The underside of a gripper jaw has an opening where the drive runs, and it needs closing against chips. Datum: jaw mid-length, on its inner sliding face, at the finger plane; z up into the jaw.
- Opening at z 1.3: x -28.6 to 4.5, reaching up to 10.1 mm from the sliding face.
- The cover rests against a face at z 1.3. The drive comes down to z 2.0.
- Fingers lie at z 0 and may pass beneath, so nothing may reach that plane.
- The finger pad starts at x 11; the jaw's foot is 17 mm wide.
- A second jaw slides along the inner face and must not be touched.
- Grease inside, 5 to 90 °C. No working load, but the drive may rest on it during assembly.
- 1,200 a year, without a press tool.

A flat sheet is enough, since it carries no working load. I use 0.8 mm stainless 304: it needs no coating, and it fills the height from z 1.3 to z 0.5. That leaves 0.7 mm to the drive above and 0.5 mm to the finger plane below.

The outline is 50 x 12.7 mm, from x -40 to x 10. It overlaps the opening by 5 mm or more at the ends and by 2.9 mm at the outer side, which gives room for a bead of epoxy. There are no screw holes, because heads would not fit in this height.

The inner edge stands 0.3 mm back from the sliding face, clear of the other jaw. The two outer corners have a 6 mm radius, so an end mill can cut the matching seat. Laser cutting needs no tool at this number, and tumbling takes off the burr.

The model, in CadQuery:

```python
"""Cover sheet. Its underside is z = 0 here, which is z 0.5 from the brief's datum; x and the sliding face are as in the brief."""

import cadquery as cq

SHEET_X = (-40, 10)
SHEET_WIDTH = 13
SHEET_R = 6
SHEET_THICK = 0.8
SHEET_INSET = 0.3

# straight along the jaw's inner face, with two round outer corners
result = (
    cq.Workplane("XY", origin=(sum(SHEET_X) / 2, -(SHEET_WIDTH + SHEET_INSET) / 2, 0))
    .box(SHEET_X[1] - SHEET_X[0], SHEET_WIDTH - SHEET_INSET, SHEET_THICK, centered=(True, True, False))
    .edges("|Z and <Y")
    .fillet(SHEET_R)
)
```
